An arm links a robot's drive wheel to the castor ahead of it and swings ±4° on a 12 mm shaft. From the wheel axis, the shaft lies 90 mm ahead at the same height; its two flanged bushes have 18 mm bodies, 9.1 mm long. A gearhead meets the inboard face with a 50 mm pilot, 3 mm high, and four M5 threads on a 70 mm circle at 45°. A bearing housing meets the outboard face with a 50 mm spigot, 13 mm long, and an 82 mm flange on the same screws. The castor's M10 × 15 stem stands 170 mm ahead, its seat 5 mm above the axis; its fork sweeps a 30 mm radius from 9 mm below the axis downward, and its wheels 49 mm from 25 mm below. Rubber stops of 25 mm diameter hang 46 mm above the axis, 30 and 150 mm ahead. The tyre starts 45 mm outboard of the arm's inboard face. The wheel may take 700 N. Fifty a year, left and right.

Accurate bores matter more here than strength. I mill the arm from 25 mm 6061-T6 plate, with the wheel and pivot bores cut in one setting so that they stay parallel. At 50 a year a casting would need a pattern and the same machining.

The connections set the 25 mm. It leaves 7.5 mm of metal on each side of the M10 castor thread, and room for two bushes end to end. In bending, 700 N at 90 mm gives only about 4 MPa at the pivot.

One 50 mm bore runs right through and centres gearhead and housing on the same surface. The upper edge is straight, 41 mm above the axis, so it meets the stops after 5 mm, or about 4°. The lower edge rises toward the front to clear the castor's fork. The castor's thread is 20 mm deep, in the middle of the thickness, and its tap drill runs out at the upper edge. With every other hole going straight through the plate, one part serves both sides. Corner radii of 8.5 mm suit a 16 mm cutter.

The model, in FreeCAD:

```python
"""Rocker. Links a drive wheel to the front castor on its side; the same piece serves both sides.

It is drawn flat: from the wheel axis x points ahead and y up, and z = 0 is the right arm's inboard face.
PIVOT_Y and AXLE_Z are named after the robot's axes, y ahead and z up; the vectors Y and Z are the drawing's own.
"""

import FreeCAD as App
import Part
from FreeCAD import Vector

WHEEL_D = 150
AXLE_Z = WHEEL_D / 2
PIVOT_Y = 90
ROCKER_X, ROCKER_T, ROCKER_R = 105, 25, 41
ROCKER = ((0, ROCKER_R), (186, ROCKER_R), (186, 5), (138, 5), (104, -20), (20, -ROCKER_R), (0, -ROCKER_R))  # from the axle
ROCKER_CORNER, STEM_TAP = 8.5, 20
BUSH_D = 18
GEAR_PILOT = 50
GEAR_PCD = 70
LEAD = 0.5
CASTOR_H = 80
CASTORS = [(s * x, y) for x, y in ((ROCKER_X + ROCKER_T / 2, 170), (72, -185)) for s in (1, -1)]
M5 = 5.5
Y = Vector(0, 1, 0)
Z = Vector(0, 0, 1)


def rocker_outline():
    points = [Vector(x, y, 0) for x, y in ROCKER]
    arc = Part.Arc(points[-1], Vector(-ROCKER_R, 0, 0), points[0])
    return Part.Face(Part.Wire(Part.makePolygon(points).Edges + [arc.toShape()]))


part = rocker_outline().extrude(Z * ROCKER_T)
corners = [Vector(x, y, ROCKER_T / 2) for x, y in ROCKER[1:-1]]
part = part.makeFillet(ROCKER_CORNER, [e for e in part.Edges if any(e.CenterOfMass.isEqual(c, 1e-4) for c in corners)])

part = part.cut(Part.makeCylinder(GEAR_PILOT / 2, ROCKER_T))
part = part.cut(Part.makeCylinder(BUSH_D / 2, ROCKER_T, Vector(PIVOT_Y, 0, 0)))
# the rims of the two bores are the only closed edges
part = part.makeChamfer(LEAD, [e for e in part.Edges if len(e.Vertexes) == 1])

screw = Part.makeCylinder(M5 / 2, ROCKER_T, Vector(GEAR_PCD / 2, 0, 0))
part = part.cut([screw.rotated(Vector(0, 0, 0), Z, angle) for angle in (45, 135, 225, 315)])

stem = Vector(CASTORS[0][1], CASTOR_H - AXLE_Z, ROCKER_T / 2)
part = part.cut(Part.makeCylinder(5, STEM_TAP, stem, Y))  # M10 for the castor's stem
part = part.cut(Part.makeCylinder(4.25, ROCKER_R, stem, Y))

result = part
Part.show(result)
```
